Our robot tows plastic tote dollies, which offer nothing to hold. Add something to both 600 mm ends of each deck for its latches to pull on, so that a dolly goes in either way round.

The deck is 400 x 600, 45 thick, with 25 mm corner radii; its top is height zero. Two steel fingers come in from the sides, 10 thick, between 11 and 33 high, and reach to within 257 of the dolly's centre line, or 272 on one side when it stands off centre. That is at their lower edge: the tips slope back evenly, by 12 at the upper edge. Each pulls with up to 463 N at about 22 high, on either face of your part. Where two dollies touch, a finger must drop between their two parts with 3 mm to spare on each side.

A tote with a 336 x 536 base stands in the middle of the deck, and shouldn't slide more than 5 toward your parts. We may drill the deck. 200 a year.

A constant section across the deck suits a stock angle: 6061, 40 x 20 x 4, sawn to 584 and drilled. There's nothing to weld or bend.

The 40 upstand faces the fingers, and covers their 11 to 33 with height to spare. Set 8 in from the deck's edge, two of them leave 16 for a 10 mm finger. At that inset 584 is about the longest that stays on the rounded deck, and at the height of the pull, where the sloping tips have drawn back by 6, it gives each finger 29 of overlap, or 14 at worst.

The pull acts 18 above the foot: 463 x 18 = 8.3 N m. Even if only those 14 mm carry it, the stress is 223 MPa, just under 6061-T6's yield of about 240.

The 20 foot ends 4 from the tote's base, so it also keeps the tote in place. Three 6.6 holes lie 12 from the heel. A pull toward the foot tips the angle over its toe, 8 from the holes, and loads the nearest M6 with about 463 x 22 / 8 = 1,270 N.

CAD program (CadQuery, mm):

```python
"""Dolly catch. Its heel lies on the y axis. The pawls pull at its upstand, and its foot keeps the tote in place."""

import cadquery as cq

CLEAR = {3: 3.4, 4: 4.5, 5: 5.5, 6: 6.6, 8: 9}  # clearance holes, ISO 273
CATCH = (20, 40, 4)
CATCH_LENGTH = 584
CATCH_SCREW_X, CATCH_SCREW_Y = 12, (-235, 0, 235)

foot, upstand, wall = CATCH
result = (
    cq.Workplane("XZ")
    .polyline([(0, 0), (foot, 0), (foot, wall), (wall, wall), (wall, upstand), (0, upstand)])
    .close()
    .extrude(CATCH_LENGTH / 2, both=True)
    .cut(
        cq.Workplane("XY")
        .pushPoints([(CATCH_SCREW_X, y) for y in CATCH_SCREW_Y])
        .circle(CLEAR[6] / 2)
        .extrude(wall)
    )
)
```
